One M2.5 bolt ties the heel of a robot's palm together. Where it crosses the open middle bay, it needs a spacer.
- It holds two ribs with their inner faces 11.56 mm apart. The ribs are 1.52 mm thick and have 4.1 mm holes on the bolt's axis.
- It must centre both ribs, because the bolt is loose in its holes.
- From the far face of each rib, another spacer reaches 0.7 mm into the same hole.
- The bolt clamps with about 800 N.
- A round drum in the same bay leaves 5.2 mm of room round the bolt's axis.
- Yearly need: 20.

A turned tube does this. It is 11.56 mm long between its shoulders, with a spigot at each end to centre the ribs. The spigots are 4 mm across in the 4.1 mm holes and 0.7 mm long. With the other spacer's 0.7 mm they fill 1.4 of the rib's 1.52 mm, so they never touch and the ribs are always clamped.

The bore is 2.7 mm, which clears the bolt and leaves a wall of 0.65 mm in the spigots. A 0.2 mm chamfer helps them into the ribs.

The body is 5 mm across, well inside the room beside the drum. Its shoulder bears on a ring between 4.1 and 5 mm, which is 6.4 mm². At 800 N that is 125 MPa, less than half the yield strength of 6061-T6, so light aluminium bar is enough.

CAD program (build123d, mm):

```python
"""Tie spacer."""

from collections import namedtuple
from build123d import *

SHEET_T = 1.52
M2, M25, M3, M4, M5 = 2, 2.5, 3, 4, 5
CLEAR = {M2: 2.2, M25: 2.7, M3: 3.2, M4: 4.3, M5: 5.3}  # clearance holes, ISO 273 fine
Finger = namedtuple("Finger", "x y fan first middle middle_travel spring")  # the knuckle's place in the hand, link lengths
FINGERS = {
    "Index": Finger(85, 31, 3, 35.5, 27, 75, "Return spring"),  # its stops halt it short of the thumb, however that is set
    "Middle": Finger(86.5, 10, 0, 39.5, 31, 90, "Return spring"),
    "Ring": Finger(84, -10, 0, 30, 27, 90, "Return spring"),
    "Little": Finger(78, -30, -2, 23.5, 23, 75, "Little return spring"),  # and this one short of a strap across the palm
}
GAP = 5.4  # between a finger's side plates
FINGER_W = GAP + 2 * SHEET_T
POST_EDGE = 0.2
BAY = 2 * FINGERS["Middle"].y - FINGER_W  # between the two wrist ribs
TIE_D = 5
TIE_SPIGOT = (4, 0.7)
length = BAY
d = TIE_D
length = length
spigot = TIE_SPIGOT
inner = CLEAR[M25]

with BuildPart() as spacer:
    Cylinder(d / 2, length)
    Cylinder(spigot[0] / 2, length + 2 * spigot[1])
    ends = spacer.edges().group_by(Axis.Z)
    chamfer(ends[0] + ends[-1], POST_EDGE)
    Cylinder(inner / 2, 2 * length, mode=Mode.SUBTRACT)

result = spacer.part
```
